Main housing of a robotic mower: keeps the electronics dry and carries everything else. 100,000 a year. Datum: lawn under the drive axle's middle; x aft, z up, mm.

- A floor closes it at z=58, with a tongue 2.2 wide and 1.7 high all round that presses the seal.
- Drives: flanges 78×54 bear at y=±100, centred x=0, z=96, screws ±33.5,±21.5. Ø42 motors pass in, looms on their aft side.
- Battery 26×105×72, centred x=−45, z=90–162; its bracket screws up at (−75,±6,140).
- Main board 160×92, top z=160, holes (56,±40),(196,±38); plugs push up near (100,±36).
- Upright sensor board, x=−122 to −88, y=0, z=88–143.
- Ø20 shell buffers: (−100,±86,124),(178,±98,135); the rear pair clamps a 3.5 skirt flange, also screwed at (251,±66).
- Top, z=180.5: panel screws (0,±32),(173,±39); Ø10 stop switch, x=205.
- Ø57 keypad: x=134, z=205.
- Ø18 tail grommet, z=150.
- 150 N on the stop button; 100 N lifting the skirt at x=337; hose water, sun.

Rain comes from above, so I make the housing a deep tub that opens downwards, with an unbroken rim at z=58. It is injection moulded in ASA, which stands sun, with 3.5 mm walls and 1.5° of draft.

The rim has a groove 4.4 mm wide and 4.5 mm deep for a 4 mm sealing cord, which the floor's tongue squeezes to 2.8 mm. Ten screw bosses stand outside it, so their holes cannot leak inwards.

Board and bracket bosses hang from the roof, and slotted ribs cradle the battery. Crossed posts back the main board where plugs are pushed in.

Each drive gets a hollow frame with four corner bosses, formed by a slide. Its 44 mm opening has a 14 mm notch for the loom.

Hollow towers beside the tub carry buffers and skirt, tied to it by webs. On the roof, a plinth takes the 150 N from the button, raised wells hold O-rings round the panel's screws, and a turret lifts the keypad to its height.

The model, in CadQuery:

```python
"""Upper chassis."""

import math
import cadquery as cq

AXLE_Z = 96
WHEEL_Y = 126
MOUNTS = [(-100, 86, 124), (178, 98, 135)]  # x, y, and the seat of each rubber buffer
BUFFER_D = 20
PLINTH_Z = 180.5
KEYPAD_X = 134
KEYPAD_Z = 205
BEZEL_D = 80
KEYPAD_D = 57
CONSOLE_ENDS, CONSOLE_SIDE_R = [(1, 49), (188, 47)], 780  # centre and radius of each end
PANEL_SCREWS, PANEL_BOSS_D, WELL_H = [(0, 32), (173, 39)], 5.8, 2.2
BUTTON_X = 205
SWITCH_D = 10
TUB, TUB_CORNER, TUB_WALL, TUB_DRAFT = [(-128, 30), (-55, 88), (60, 88), (150, 82), (222, 65), (248, 36)], 14, 3.5, 1.5
RIM_Z, ROOF_Z, NOSE_ROOF_X, NOSE_ROOF_Z = 58, 172, -60, 146
FLANGE_W = 7.2
FLANGE_H = 7.4
GROOVE = (0.3, 4.7)
GROOVE_H = 4.5
RIM_SCREWS, LUG_OFFSET = [(0, 0.1), (0, 0.9), (1, 0.95), (3, 0.0), (4, 0.92)], 11  # which side of the outline, and how far along it
SKIRT_POST = (251, 66)
PILOT_39 = 3.1
PILOT_29 = 2.3
CLEAR_29 = 3.3
LOOM_NOTCH_AT, LOOM_NOTCH_D = 23, 14  # beside each motor's opening, for its loom
BATTERY_X, BATTERY_Z, BATTERY = -45, 88, (26, 105, 72)
PAD_GAP = 2
BRACKET_X = -75
BRACKET_TOP = 140
BRACKET_SCREW_Y = 6
SENSOR_X, SENSOR_SIZE = -122, (34, 55)
BOARD_X = 132
BOARD_Z = 160
BOARD_HOLES = [(-76, 40), (64, 38)]
BOARD_POST = (-16, 42)  # a crossed post on each side backs the board where the cutter and the battery are plugged in
GROMMET_Z, GROMMET_D = 150, 18  # the hole passes the tail lead's plug
SKIRT_Z = 135
SKIRT_WALL = 3.5
FRAME_Z, FRAME, FRAME_SCREW = -26, (76, 52), (33.5, 21.5)
SPACER_D = 7
GASKET_NOTCH = SPACER_D / 2 + 0.2
MOTOR_D = 42


def both(places):
    """Each place, and its mirror image on the other side of the mower."""
    return [(p[0], side * p[1], *p[2:]) for p in places for side in (1, -1)]


def several(shapes):
    """Shapes on one stack, to be joined or cut together."""
    return cq.Workplane("XY").newObject(shapes)


def post(x, y, root, tip, d, draft=0.0):
    """A round post or hole that is d across at its tip and widens to its root."""
    base, axis, height = cq.Vector(x, y, root), cq.Vector(0, 0, tip - root), abs(tip - root)
    if draft:
        return cq.Solid.makeCone(d / 2 + height * math.tan(math.radians(draft)), d / 2, height, base, axis)
    return cq.Solid.makeCylinder(d / 2, height, base, axis)


def rib(x0, x1, y0, y1, root, tip, draft=0.0):
    """A rib or slot of that plan at its tip, which thickens to its root."""
    more = abs(tip - root) * math.tan(math.radians(draft))
    return (
        cq.Workplane("XY", origin=((x0 + x1) / 2, (y0 + y1) / 2, root))
        .rect(abs(x1 - x0) + 2 * more, abs(y1 - y0) + 2 * more)
        .extrude(tip - root, taper=draft)
        .val()
    )


def oval(grow, root, tip, draft=1.5):
    """A drafted prism on the console's outline of four tangent arcs, so much larger at its tip."""
    (x0, r0), (x1, r1), grow = *CONSOLE_ENDS, grow + abs(tip - root) * math.tan(math.radians(draft))
    along = ((CONSOLE_SIDE_R - r0) ** 2 - (CONSOLE_SIDE_R - r1) ** 2 + (x1 - x0) ** 2) / (2 * (x1 - x0))
    centre = cq.Vector(x0 + along, math.sqrt((CONSOLE_SIDE_R - r0) ** 2 - along**2))
    side = [centre + (cq.Vector(x, 0) - centre).normalized() * (CONSOLE_SIDE_R + grow) for x in (x0, centre.x, x1)]
    side = [(p.x, p.y) for p in side]
    points = [*side, (x1 + r1 + grow, 0), *[(x, -y) for x, y in side[::-1]], (x0 - r0 - grow, 0), side[0]]
    outline = cq.Workplane("XY", origin=(0, 0, root)).moveTo(*points[0])
    for k in (1, 3, 5, 7):
        outline = outline.threePointArc(points[k], points[k + 1])
    return outline.close().extrude(tip - root, taper=draft).val()


def tub_plan(grow=0.0):
    corners = [(x, -y, RIM_Z) for x, y in TUB] + [(x, y, RIM_Z) for x, y in TUB[::-1]]
    plan = cq.Wire.makePolygon([cq.Vector(*p) for p in corners], close=True)
    plan = plan.fillet2D(TUB_CORNER, plan.Vertices())
    return plan.offset2D(grow)[0] if grow else plan


def tub_prism(grow, height, taper):
    """A drafted prism that stands on the tub's outline at the rim."""
    return cq.Workplane("XY", origin=(0, 0, RIM_Z)).newObject([tub_plan(grow)]).toPending().extrude(height, taper=taper)


def beside_tub(side, share, distance):
    a, b = cq.Vector(*TUB[side]), cq.Vector(*TUB[side + 1])
    p = a + (b - a) * share + cq.Vector(a.y - b.y, b.x - a.x).normalized() * distance
    return round(p.x, 1), round(p.y, 1)


def nearest_on_tub(x, y):
    """The point of the tub's outline that lies nearest to a place outside it."""
    place = cq.Vector(x, y, RIM_Z)
    vertex = cq.Vertex.makeVertex(x, y, RIM_Z)
    edge = min(tub_plan().Edges(), key=lambda e: e.distance(vertex))
    if edge.geomType() == "CIRCLE":
        centre = edge.arcCenter()
        return centre + (place - centre).normalized() * TUB_CORNER
    start = edge.startPoint()
    along = (edge.endPoint() - start).normalized()
    return start + along * (place - start).dot(along)


LUGS = both([beside_tub(side, share, LUG_OFFSET) for side, share in RIM_SCREWS])
TOWERS = both([(*MOUNTS[0], BUFFER_D + 2), (*MOUNTS[1][:2], SKIRT_Z - SKIRT_WALL, BUFFER_D + 2), (*SKIRT_POST, SKIRT_Z - SKIRT_WALL, 19)])
BOARD_SCREWS = both([(BOARD_X + x, y) for x, y in BOARD_HOLES])
WHEEL_FRAMES = [cq.Location(cq.Vector(0, side * WHEEL_Y, AXLE_Z), cq.Vector(1, 0, 0), -90 * side) for side in (-1, 1)]
FRAME_SCREWS = [(i * FRAME_SCREW[0], j * FRAME_SCREW[1]) for i in (1, -1) for j in (1, -1)]
MOTOR_OPENING = [(0, MOTOR_D + 2), (LOOM_NOTCH_AT, LOOM_NOTCH_D)]


def tub_form(inset):
    """The upper chassis as a solid with plinth, keypad turret and towers, or the room that lies so far inside it."""
    slope = cq.Vector(NOSE_ROOF_Z - ROOF_Z, 0, NOSE_ROOF_X - TUB[0][0]).normalized()
    nose_plane = cq.Plane(cq.Vector(NOSE_ROOF_X, 0, ROOF_Z) - slope * inset, cq.Vector(0, 1, 0), slope)
    form = (
        tub_prism(-inset, ROOF_Z - RIM_Z - inset, TUB_DRAFT)
        .cut(cq.Workplane(nose_plane).rect(400, 400).extrude(100))
        .edges()
        .filter(lambda e: e.BoundingBox().zmin > 135)
        .fillet(5 - inset)
    )
    form = form.union(several([
        oval(5.5 - inset, ROOF_Z - 6, PLINTH_Z - inset),
        post(KEYPAD_X, 0, ROOF_Z, KEYPAD_Z - inset, BEZEL_D - 1 - 2 * inset, 1),
    ]))
    return form.union(several([post(x, y, RIM_Z, top - inset, d - 1.8 * inset, 1) for x, y, top, d in TOWERS]))


def tub_fittings():
    """Bosses and ribs that hang from the roof."""
    front, rear, top = BATTERY_X - BATTERY[0] / 2 - 0.3, BATTERY_X + BATTERY[0] / 2 + 0.3, BATTERY_Z + PAD_GAP + BATTERY[2]
    cradles = [rib(front - 7, rear + 7, y - 0.9, y + 0.9, 182, top - 22, 0.5).cut(rib(front, rear, y - 5, y + 5, top - 23, top, 1)) for y in (-35, 35)]
    guides = [rib(SENSOR_X - 8, SENSOR_X + 5, side * 1.3, side * 2.7, 160, 129, 0.5) for side in (1, -1)]
    stop = rib(SENSOR_X + 20, SENSOR_X + 22, -8, 8, 165, BATTERY_Z + SENSOR_SIZE[1] + 0.3, 0.5)
    bosses = [post(x, y, 182, BOARD_Z, 6, 0.6) for x, y in BOARD_SCREWS] + [post(x, y, 175, BRACKET_TOP, 7.8, 0.6) for x, y in both([(BRACKET_X, BRACKET_SCREW_Y)])]
    ends = [rib(BATTERY_X - 7, BATTERY_X + 7, side * (BATTERY[1] / 2 + 0.4), side * (BATTERY[1] / 2 + 2.2), 182, top - 22, 0.5) for side in (1, -1)]
    posts = [rib(BOARD_X + x - a, BOARD_X + x + a, y - b, y + b, 182, BOARD_Z, 0.6) for x, y in both([BOARD_POST]) for a, b in ((3, 0.8), (0.8, 3))]
    return [*cradles, *ends, *guides, stop, *bosses, *posts]


def motor_frame():
    """The gasket frame round a wheel motor's opening, with a screw boss in each corner."""
    depth = WHEEL_Y + FRAME_Z - TUB[1][1] + 3
    outline = cq.Sketch().rect(*FRAME).vertices().fillet(FRAME[0] / 2 - FRAME_SCREW[0])
    pocket = (
        cq.Sketch()
        .rect(FRAME[0] - 5.6, FRAME[1] - 5.6)
        .push([cq.Location(cq.Vector(x, y, 0), cq.Vector(0, 0, 1), 0 if x > 0 else 180) for x, y in FRAME_SCREWS])
        .circle(GASKET_NOTCH + 2, mode="s")
        .reset()
        .vertices()
        .fillet(1.5)
    )
    seat = (0, 0, FRAME_Z)
    return (
        cq.Workplane("XY", origin=seat)
        .placeSketch(outline)
        .extrude(-depth, taper=-1)
        .cut(cq.Workplane("XY", origin=seat).placeSketch(pocket).extrude(-depth, taper=1))
        .cut(several([post(x, y, FRAME_Z, FRAME_Z - 13.5, PILOT_39 - 0.15, 0.5) for x, y in FRAME_SCREWS]))
        .val()
    )


def ears(root, tip, places, radius):
    """Flat ears that tie things beside the rim to it."""
    shapes = []
    for x, y, *_ in places:
        near = nearest_on_tub(x, y)
        span = math.hypot(x - near.x, y - near.y) - 1
        ear = (
            cq.Workplane(cq.Plane((x, y, root), (near.x - x, near.y - y, 0), (0, 0, 1)))
            .moveTo(span, radius)
            .lineTo(0, radius)
            .threePointArc((-radius, 0), (0, -radius))
            .lineTo(span, -radius)
            .close()
            .extrude(tip - root)
        )
        shapes.append(ear.val())
    return shapes


def tower_webs():
    webs = []
    for x, y, top, d in TOWERS:
        near = nearest_on_tub(x, y)
        span = math.hypot(x - near.x, y - near.y)
        place = cq.Location(cq.Vector(x, y, 0), cq.Vector(0, 0, 1), math.degrees(math.atan2(near.y - y, near.x - x)))
        webs.append(rib(d / 2 - 2, span + 3, -0.8, 0.8, RIM_Z + 1, top - 12, 0.5).moved(place))
    return webs


tub = tub_form(0).union(tub_prism(FLANGE_W, FLANGE_H, 1))
tub = tub.union(several([*ears(RIM_Z, RIM_Z + 3, LUGS, 7), *ears(RIM_Z, RIM_Z + 3, TOWERS, 9), *tower_webs()]))
tub = tub.union(several([post(x, y, RIM_Z, RIM_Z + 17, 8, 1) for x, y in LUGS] + [motor_frame().moved(place) for place in WHEEL_FRAMES]))
tub = tub.union(several([post(x, y, PLINTH_Z - 1, PLINTH_Z + WELL_H, PANEL_BOSS_D + 5.2, 1) for x, y in both(PANEL_SCREWS)]))
skirt_bosses = [post(x, y, SKIRT_Z, SKIRT_Z - 16, 7.8, 1) for x, y in both([SKIRT_POST])]
tub = tub.cut(tub_form(TUB_WALL).cut(several([*tub_fittings(), *skirt_bosses])))
# the groove for the sealing cord
tub = tub.cut(tub_prism(GROOVE[1], GROOVE_H, 1).cut(tub_prism(GROOVE[0], GROOVE_H, -1)))
holes = [post(x, y, RIM_Z, RIM_Z + 14.5, PILOT_39 - 0.15, 0.5) for x, y in LUGS]
holes += [post(x, y, BOARD_Z, BOARD_Z + (16 if x > BOARD_X else 15), PILOT_29 - 0.15, 0.5) for x, y in BOARD_SCREWS]
holes += [post(x, y, BRACKET_TOP, BRACKET_TOP + 23, PILOT_39 - 0.25, 0.5) for x, y in both([(BRACKET_X, BRACKET_SCREW_Y)])]
holes += [post(x, y, SKIRT_Z, SKIRT_Z - 17, PILOT_39 - 0.15, 0.5) for x, y in both([SKIRT_POST])]
holes += [post(x, y, top - 5, top + 1, 4.4, 1) for x, y, top, _ in TOWERS[:4]]
holes += [post(x, y, PLINTH_Z - 4, PLINTH_Z + 1, CLEAR_29, 1) for x, y in both(PANEL_SCREWS)] + [post(BUTTON_X, 0, PLINTH_Z - 4, PLINTH_Z + 1, SWITCH_D)]
holes += [post(x, y, PLINTH_Z + WELL_H, PLINTH_Z, PANEL_BOSS_D + 2.3, 1) for x, y in both(PANEL_SCREWS)]  # wells for O-rings 5.5 x 1.5 round the panel's bosses
holes += [post(BUTTON_X, 0, PLINTH_Z, PLINTH_Z - 0.8, SWITCH_D + 2.4, 1)]  # seat for an O-ring 10 x 1
holes += [post(x, 0, FRAME_Z, FRAME_Z - 19, d, 1).moved(place) for place in WHEEL_FRAMES for x, d in MOTOR_OPENING]
holes += [post(0, 0, 2, -8, GROMMET_D, 1).moved(cq.Location(cq.Vector(TUB[-1][0], 0, GROMMET_Z), cq.Vector(0, 1, 0), 90))]
# the keypad's seat, the slot for its tail and the notch in its bezel
holes += [post(KEYPAD_X, 0, KEYPAD_Z + 1, KEYPAD_Z - 0.6, KEYPAD_D + 0.6), rib(KEYPAD_X - 24, KEYPAD_X - 22, -7.2, 7.2, KEYPAD_Z - 5, KEYPAD_Z, 1)]
holes += [rib(KEYPAD_X - 41, KEYPAD_X - 36, -1.2, 1.2, KEYPAD_Z + 1, KEYPAD_Z - 1)]
tub = tub.cut(several(holes))

result = tub
```
